- Links a clutch pedal to a threaded pushrod. Datum: the face on which the rod's lock nut bears.
- Pedal arm 10 mm thick, with a 10 mm pin centred 36.5 mm from the datum.
- Rod: M8 x 1.25, on the clevis's centre line; its end reaches up to 18.5 mm past the datum.
- Lock nut: 13 mm across flats.
- A steel block, 12 x 10 mm and 8 mm high with 2 mm corner radii, is welded inside against the base, its 10 mm side across the gap. It is tapped together with the clevis.
- Load: 1,200 N push, a million times.
- Cabin side of the bulkhead; damp and some road salt.
- Yearly need: 20,000.

At this volume a progressive die pays: the clevis is pierced, trimmed and bent from DC01 strip. It is tapped after welding, so the thread runs true through base and block, and then zinc plated.

The strip is 3.2 mm thick and 16.8 mm wide. Each leg takes 600 N, which gives 600 / (10 × 3.2) = 19 MPa under the pin and 11 MPa in the full leg. The gap and the pin holes are both 10.3 mm, 0.3 mm over the arm and the pin. The leg ends are rounded about the pin.

The inside bend radius is 2 mm, matching the block's corners. The outside radius is then 5.2 mm, which leaves a flat only 6.3 mm across for the nut. The nut bears on two patches beside the thread, about 30 mm² together. Tightening loads them more than the pedal does: 8 N·m clamps with about 8 / (0.2 × 0.008) = 5,000 N, or 167 MPa, and the push adds at most 40 MPa. The sum, 207 MPa, is below DC01's tensile strength of at least 270 MPa, though the patches may bed in a little. I accept that for a simple bend, but the nut must be tightened to 8 N·m and no more: 20 N·m, not unusual for M8, would put over 400 MPa on the patches and crush them.

CAD program (FreeCAD, mm):

```python
"""Clevis."""

import FreeCAD as App
import Part
from FreeCAD import Vector

ROD_THREAD = 8
CLEVIS_REACH = 36.5
CLEVIS_W = 16.8
CLEVIS_T = 3.2
CLEVIS_GAP = 10.3
CLEVIS_R = 2
PIN_HOLE = 10.3  # for the 10 mm pedal pin

outer, tip = CLEVIS_GAP / 2 + CLEVIS_T, CLEVIS_REACH + CLEVIS_W / 2


def round_bottom(solid, radius):
    """Fillet the bottom edges that run along X."""
    bottom = solid.BoundBox.ZMin
    edges = [
        e
        for e in solid.Edges
        if all(abs(v.Z - bottom) < 1e-3 for v in e.Vertexes)
        and abs(e.Vertexes[0].Y - e.Vertexes[-1].Y) < 1e-3
    ]
    return solid.makeFillet(radius, edges)


gap = Part.makeBox(
    CLEVIS_W, CLEVIS_GAP, tip, Vector(-CLEVIS_W / 2, -CLEVIS_GAP / 2, CLEVIS_T)
)
gap = round_bottom(gap, CLEVIS_R)

p1 = Vector(-CLEVIS_W / 2, -outer, CLEVIS_REACH)
p2 = Vector(-CLEVIS_W / 2, -outer, 0)
p3 = Vector(CLEVIS_W / 2, -outer, 0)
p4 = Vector(CLEVIS_W / 2, -outer, CLEVIS_REACH)
profile = Part.Wire([
    Part.LineSegment(p1, p2).toShape(),
    Part.LineSegment(p2, p3).toShape(),
    Part.LineSegment(p3, p4).toShape(),
    Part.Arc(p4, Vector(0, -outer, tip), p1).toShape(),
])
pin_hole = Part.makeCylinder(
    PIN_HOLE / 2, 2 * outer, Vector(0, -outer, CLEVIS_REACH), Vector(0, 1, 0)
)
bore = Part.makeCylinder(ROD_THREAD / 2, CLEVIS_T + CLEVIS_R)

clevis = Part.Face(profile).extrude(Vector(0, 2 * outer, 0))
clevis = round_bottom(clevis, CLEVIS_R + CLEVIS_T)
clevis = clevis.cut(gap).cut(pin_hole).cut(bore)

result = clevis
Part.show(result)
```
